The user of a 2 t hoist pulls an endless hand chain over this wheel. It drives the brake hub through two friction linings and slips between them at 30 N m, which is the overload limit.

The chain has 5 mm wire, 31 mm pitch and links 18 mm wide; 372 mm of it must pass per turn. It often arrives slightly out of line.

Take the face on the rear lining as datum. The chain's plane lies 16 mm in front of it. The wheel is centred on a 31.9 mm boss. Both linings are 72 mm across. The front one is followed by a steel plate of 72 mm, a disc spring and a nut, which can clamp 5 to 6.5 mm of wheel between the linings.

A cover, 157 mm inside, surrounds the wheel and closes 39 mm in front of the datum. A fixed ring stands 4.8 mm behind it. The workshop is dusty, the linings stay dry. 4,000 a year.

Two links take 62 mm, so 372 mm a turn means six pockets. The flat links lie in these at a radius of 57.2 mm. Between the flat links, the upright ones run in a groove 8 mm wide and 96 mm across at its floor. At 30 N m the chain pulls with 30 / 0.0585 = 513 N, which the teeth between the pockets take.

The pockets are 42 mm long at the link's middle, for links of 41 mm, and widen outward. The teeth end at 132 mm, 6 mm under the 144 mm rims, so a link that arrives askew is caught by the rims and swings in over the teeth.

A 6 mm web runs between the linings. In front of it a dish of 78 mm takes lining, plate, spring and nut within the wheel's 32 mm width. The wall between dish and groove is 9 mm thick, so that iron can reach the teeth as they set.

Cast iron suits the dry linings. Sand casting with a ring core forms groove and pockets without milling; friction faces, bore and the foot of the dish are turned.

CAD program (build123d, mm):

```python
"""Handwheel."""

import math
from build123d import *

HAND_WIRE, HAND_PITCH, HAND_WIDTH = HAND_CHAIN = 5, 31, 18
HAND_POCKETS = 6


def pitch_radii(wire, pitch, pockets):
    """How far the middles of the flat and of the upright links lie from a pocket wheel's axis."""
    flat, upright, turn = (pitch + wire) / 2, (pitch - wire) / 2, math.pi / pockets
    return (upright + flat * math.cos(turn)) / math.sin(turn), (flat + upright * math.cos(turn)) / math.sin(turn)


HAND_FLAT_R, HAND_R = pitch_radii(HAND_WIRE, HAND_PITCH, HAND_POCKETS)
BOSS_D = 32
WEB_T = 6
WHEEL_D, WHEEL_W, WHEEL_RIM, WHEEL_GROOVE_D, WHEEL_GROOVE_W = 144, 32, 78, 96, 8  # the wall between dish and groove is thick enough to feed the teeth
DISH_BORED = 9  # so high above the web; the rest of the dish keeps its draft
TOOTH_D, WHEEL_THROAT = 132, (22, 24.5)  # the teeth end under the rims, so that the links swing in over them
HAND_POCKET = [(-2.8, 40, 20.5), (0.4, 42.3, 20.8), (10, 72, 21.4)]  # height over the flat link's middle, length, width


def turned(*section):
    """A round body from the corners of its section: (diameter, z), with a chamfer or, negative, a radius as a third size."""
    with BuildPart() as body:
        with BuildSketch(Plane.XZ) as half:
            Polygon(*[(d / 2, z) for d, z, *_ in section], align=None)
            for d, z, size in (corner for corner in section if len(corner) == 3):
                (chamfer if size > 0 else fillet)(half.vertices().sort_by_distance((d / 2, z))[0], abs(size))
        revolve(axis=Axis.Z)
    return body.part


def double_ended(*half):
    return turned(*half, *[(corner[0], -corner[1], *corner[2:]) for corner in reversed(half)])


def handwheel_body():
    """The dished wheel, before the chain's groove and pockets."""
    return turned((0, 0), (WHEEL_D, 0), (WHEEL_D, WHEEL_W), (WHEEL_RIM + 2, WHEEL_W), (WHEEL_RIM, WEB_T + DISH_BORED), (WHEEL_RIM, WEB_T), (0, WEB_T))


def hand_chain_room():
    """The throat between the rims, the groove for the upright links and the pockets for the flat ones."""
    groove, (floor, mouth) = WHEEL_GROOVE_W / 2, (width / 2 for width in WHEEL_THROAT)
    with BuildPart() as pocket:
        for height, length, width in HAND_POCKET:
            with BuildSketch(Plane.YZ.offset(HAND_FLAT_R + height)):
                RectangleRounded(length, width, HAND_WIDTH / 2)
        loft(ruled=True)
    with BuildPart() as room:
        add(double_ended((WHEEL_GROOVE_D, groove, -2), (TOOTH_D, groove), (TOOTH_D, floor), (WHEEL_D + 4, mouth)))
        with PolarLocations(0, HAND_POCKETS, start_angle=180 / HAND_POCKETS):
            add(pocket.part)
    return Pos(0, 0, WHEEL_W / 2) * room.part


with BuildPart() as wheel:
    add(handwheel_body())
    add(hand_chain_room(), mode=Mode.SUBTRACT)
    Hole(BOSS_D / 2)

result = wheel.part
```
